- Closes an opening in a robot's chest, lets sound through both ways, and hides a camera.
- Datum: the frame plate's front face, on the centre line at the lens's height.
- Opening in the cover: 182 mm wide, from 15 mm above to 57 mm below the datum. On the centre line the cover's inside is 86 mm in front of the datum at the opening's top edge and 84 mm at its bottom edge; at the opening's two ends it is about 68 mm in front.
- Lens: 12 mm across, on the centre line, its tip 79.6 mm in front. It needs a clear view of at least 60 × 45°. The camera, 20 mm square, is bonded into a pedestal on the baffle, 24 mm square, with its rim 61.6 mm out.
- Loudspeakers of 50 mm at (±52, −10), and a microphone at (0, −28), in a baffle whose front is 55 mm out.
- The frame has screw holes at (±60, −45) for 2.9 mm tapping screws from behind. The baffle has 12 mm holes there.
- Load: a pressing finger. 60 a year.

Sound asks for open area, and the camera asks for one clean hole. A honeycomb does both. Its cells are 10.2 × 7.5 mm with webs of 1.6 to 1.8 mm, which leaves about 69% of the honeycomb open. The cells stop short of the opening's edge, the posts fill a few and a collar round the camera shuts off a few more, so about 55% of the whole opening is open.

One cell is centred on the lens. A 12.8 mm seat behind it thins the webs to 1.2 mm, so the lens stands 1.4 mm behind the front face. If its aperture lies no more than 6 mm behind that face, the cell clears 60 × 45° to the corners.

The sheet is 2.5 mm thick and curved to a 190 mm radius, which follows the chest and stiffens it. It reaches 5 mm past the opening all round, so from the front its edge is hidden behind the cover. At the two ends the cover stands about 13 mm in front of the edge, which shows there from about 20° aside.

Two 11 mm posts run back through the baffle to the frame and take the screws from behind. Sheet, posts, collar and seat are sintered as one piece in PA12.

The collar keeps a pressing finger from driving the webs onto the lens. Both posts stand 45 mm below it, so on them alone 10 N at the lens turns the front end of each 70 mm post by 5 × 45 × 70 / (1650 × 719) = 0.013 rad, and the webs go back 0.6 mm. The lens is only 0.2 mm behind them. The collar is square, 24 mm outside and 21 mm inside. It runs 16.9 mm back from the sheet round the camera and rests on the pedestal's rim, which takes the push. Between its walls the webs themselves bend less than 0.1 mm.

The model, in FreeCAD:

```python
"""Grille. The front is -y and z is up; the brief's datum is at (0, -37, 1291)."""

import math
import FreeCAD as App
import Part
from FreeCAD import Vector

LEFT, RIGHT = 1, -1  # the robot's own sides
SIDES = {LEFT: "left", RIGHT: "right"}
FAR = 400  # past any piece
BOSS_D = 11
GRILLE_EYE = [(48, 1306, 200), (72, 1296, 40), (92, 1264, 25), (89, 1246), (56, 1234, 90)]  # left half
GRILLE_Y, GRILLE_R, GRILLE_T = -118, 190, 2.5
CELL_W, CELL_H, CELL_WEB = 12, 7, 1.8  # the honeycomb's pitches across and up, and the web between cells
PILOT = {2.2: 1.7, 2.9: 2.3, 4.2: 3.3}
FRAME_Y, FRAME_T = 31, 6  # the frame plate's back face is at y = -FRAME_Y; then its thickness
GRILLE_POSTS = [(60, 1246)]
CAMERA_Z = 1291
CAMERA_D = 12
LENS_WEB = 1.2
COLLAR_W, COLLAR_BORE, COLLAR_Y = 24, 21, -98.6  # square, outside and inside; it ends on the rim of the camera's pedestal

UP = Vector(0, 0, 1)
FRONT = Vector(0, -1, 0)
BACK = Vector(0, 1, 0)


def flat(point):
    """An outline's point (x, z, ...) on the plane y = 0."""
    return Vector(point[0], 0, point[1])


def corners(points):
    """For each corner of an outline: where it starts, the middle of its arc (None if sharp), and where it ends."""
    for before, here, after in zip(points[-1:] + points[:-1], points, points[1:] + points[:1]):
        tip = flat(here)
        if len(here) < 3:
            yield tip, None, tip
            continue
        a, b = flat(before) - tip, flat(after) - tip
        half = a.getAngle(b) / 2
        leg = min(here[2] / math.tan(half), 0.48 * a.Length, 0.48 * b.Length)
        a.normalize()
        b.normalize()
        middle = a + b
        middle.normalize()
        yield tip + a * leg, tip + middle * (leg * (1 - math.sin(half)) / math.cos(half)), tip + b * leg


def outline(points):
    turns, edges = list(corners(points)), []
    for (start, middle, end), following in zip(turns, turns[1:] + turns[:1]):
        if middle is not None:
            edges.append(Part.Arc(start, middle, end).toShape())
        edges.append(Part.LineSegment(end, following[0]).toShape())
    return Part.Wire(edges)


def slab(points, start=0, end=FAR):
    """An outline on the XZ plane, extruded to the front from y = -start to y = -end."""
    face = Part.Face(outline(points)).translated(FRONT * start)
    return face.extrude(FRONT * (end - start))


def rod(at, along, d, length):
    return Part.makeCylinder(d / 2, length, Vector(*at), along)


def flipped(points):
    return [(-p[0], *p[1:]) for p in reversed(points)]


def whole(half):
    return [*half, *flipped(half)]


def mitres(ring):
    """At each point of a closed ring, the inward step that moves both of its edges in by one."""
    pairs = list(zip(ring, ring[1:] + ring[:1]))
    sense = math.copysign(1, sum(a.x * b.z - a.z * b.x for a, b in pairs))
    normals = []
    for a, b in pairs:
        normal = Vector(a.z - b.z, 0, b.x - a.x)
        normal.normalize()
        normals.append(normal * sense)
    return [(a + b) * (1 / (1 + a.dot(b))) for a, b in zip(normals[-1:] + normals[:-1], normals)]


def grown(points, by):
    steps = mitres([flat(p) for p in points])
    return [(p[0] - step.x * by, p[1] - step.z * by, *p[2:]) for p, step in zip(points, steps)]


def both(spots):
    return [(s * x, *rest) for x, *rest in spots for s in SIDES]


def blind_posts(shell, spots, within):
    """Posts from the chest's front plate to a shell, for tapping screws from behind."""
    feet = [(x, -FRAME_Y - FRAME_T, z) for x, z in both(spots)]
    shell = shell.fuse([rod(at, FRONT, BOSS_D, 120).common(within) for at in feet]).removeSplitter()
    return shell.cut([rod(at, FRONT, PILOT[2.9], 9) for at in feet])


def drum(r):
    return rod((0, GRILLE_Y + GRILLE_R, 1200), UP, 2 * r, 140)


def collar(across):
    half = [(across / 2, CAMERA_Z - across / 2), (across / 2, CAMERA_Z + across / 2)]
    return slab(whole(half), -COLLAR_Y, -GRILLE_Y - GRILLE_T + 0.5)


eye = Part.Face(outline(grown(whole(GRILLE_EYE), -2)))
w, h = (CELL_W - CELL_WEB) / 2, (4 * CELL_H / 3 - CELL_WEB) / 2
spots = [((i + j % 2 / 2) * CELL_W, 1235 + j * CELL_H) for j in range(11) for i in range(-8, 9)]
cells = [
    [(x, z + h), (x - w, z + h / 2), (x - w, z - h / 2), (x, z - h), (x + w, z - h / 2), (x + w, z + h / 2)]
    for x, z in spots
    if eye.distToShape(Part.Vertex(x, 0, z))[0] < 1e-6
]

grille = drum(GRILLE_R).cut(drum(GRILLE_R - GRILLE_T))
grille = grille.common(slab(grown(whole(GRILLE_EYE), 5)))
grille = grille.cut([slab(cell) for cell in cells])
grille = grille.cut(rod((0, GRILLE_Y + LENS_WEB, CAMERA_Z), BACK, CAMERA_D + 0.8, GRILLE_T))  # the lens's seat
grille = grille.fuse(collar(COLLAR_W).cut(collar(COLLAR_BORE))).removeSplitter()  # keeps a pressing finger from driving the webs onto the lens
grille = blind_posts(grille, GRILLE_POSTS, drum(GRILLE_R - 1))

result = grille
Part.show(result)
```
